The propeller shaft of a small submarine leaves the dry hull through this part, which holds its bearings and keeps the water out. All positions run aft from its forward end. A bracket grips it there in a 28 mm bore, 22 mm long, with a 4.3 mm hole in its side at 16 mm. A fixed socket of 28 mm bore receives it from 186 to 227 mm and must be sealed, yet let it slide out forward. A collar of 30.3 mm bore sits centred at 138 mm, with another 4.3 mm hole, 45° clockwise from the bracket's as seen from aft. The 8 mm shaft turns at 2,000 rpm in two 608 bearings, 22 x 7 mm, which start at 4 and 204 mm. Two 22 x 7 mm shaft seals follow the aft one. Thrust is 40 N, either way, and the fresh water outside reaches 0.75 bar. Five a year.

Bearings and seals want true round seats in line, so this is a turned part, from drawn 6061 tube.

The body is 226 mm long and 30 mm across, with 27.96 mm seats at both ends. The forward seat's shoulder at 22 mm lands on the bracket. It takes the thrust plus the water's push, 0.075 · 616 = 46 N, together 86 N. Astern thrust goes to an M4 screw in the bracket. A second M4 thread fixes the collar.

The bore is 18 mm. In front it opens to 22 mm for 11 mm, with a circlip groove, so shoulder and clip hold the thrust bearing both ways. Behind, a 22 mm seat 22 mm deep takes bearing and both seals.

Two O-ring grooves start at 193 and 198 mm, just ahead of that deep seat. There 3.5 mm of wall remains under them; over the seat it would be 1.5 mm. A 2 mm cord is squeezed 25%.

CAD program (OpenSCAD, mm):

```openscad
// Stern tube.

$fn = 96;

STERN_SHAFT_X = 1582;
STERN_TUBE_D = 30;
STERN_TUBE_BORE = 18;
STERN_TUBE_X = 1444;
STERN_TUBE_L = 226;
TUBE_SEAT_D = 28;
TUBE_SEAT_PLAY = 0.04;
BELL_SEAT_L = 22;
SOCKET_SEAT_L = 42;
BELL_SEAT_SCREW = [STERN_TUBE_X + 16, 90];
COLLAR_SCREW = [STERN_SHAFT_X, 45];
TUBE_GROOVE_D = 25;
TUBE_GROOVE_W = 2.65;
TUBE_GROOVES = [193, 198];
BEARING_D = 22;
BEARING_W = 7;
// depths of the stern tube's two bores
THRUST_SEAT = 11;
SEAL_SEAT = 22;
BORE_CLIP = [23, 1.1, 1];

// A place on a round piece, its z pointing outward at that angle.
module radial(angle, z) {
    translate([0, 0, z]) rotate([0, 90, angle]) children();
}

// Half section of a turned piece from its outside and inside, as [diameter, z] with z rising.
module section(outside, inside) {
    polygon([
        for (p = outside) [p[0] / 2, p[1]],
        for (i = [len(inside) - 1 : -1 : 0]) [inside[i][0] / 2, inside[i][1]]
    ]);
}

// Half section of a groove or a plain ring.
module band(d0, d1, z, width) {
    translate([d0 / 2, z]) square([(d1 - d0) / 2, width]);
}

TUBE_SEAT = TUBE_SEAT_D - TUBE_SEAT_PLAY;
STERN_TUBE_OUT = [
    [TUBE_SEAT - 1, 0],
    [TUBE_SEAT, 0.5],
    [TUBE_SEAT, BELL_SEAT_L],
    [STERN_TUBE_D, BELL_SEAT_L],
    [STERN_TUBE_D, STERN_TUBE_L - SOCKET_SEAT_L - 1],
    [TUBE_SEAT, STERN_TUBE_L - SOCKET_SEAT_L],
    [TUBE_SEAT, STERN_TUBE_L - 1],
    [TUBE_SEAT - 2, STERN_TUBE_L]
];
STERN_TUBE_IN = [
    [BEARING_D + 1, 0],
    [BEARING_D, 0.5],
    [BEARING_D, THRUST_SEAT],
    [STERN_TUBE_BORE, THRUST_SEAT],
    [STERN_TUBE_BORE, STERN_TUBE_L - SEAL_SEAT],
    [BEARING_D, STERN_TUBE_L - SEAL_SEAT],
    [BEARING_D, STERN_TUBE_L - 1],
    [BEARING_D + 0.8, STERN_TUBE_L]
];
BORE_CLIP_Z = THRUST_SEAT - BEARING_W - BORE_CLIP[1];

module tube() {
    difference() {
        rotate_extrude() difference() {
            section(STERN_TUBE_OUT, STERN_TUBE_IN);
            band(STERN_TUBE_BORE, BORE_CLIP[0], BORE_CLIP_Z, BORE_CLIP[1]);
            for (z = TUBE_GROOVES)
                band(TUBE_GROOVE_D, STERN_TUBE_D, z, TUBE_GROOVE_W);
        }
        for (screw = [BELL_SEAT_SCREW, COLLAR_SCREW])
            radial(screw[1], screw[0] - STERN_TUBE_X)
                cylinder(d = 4, h = STERN_TUBE_D);  // M4
    }
}

tube();
```
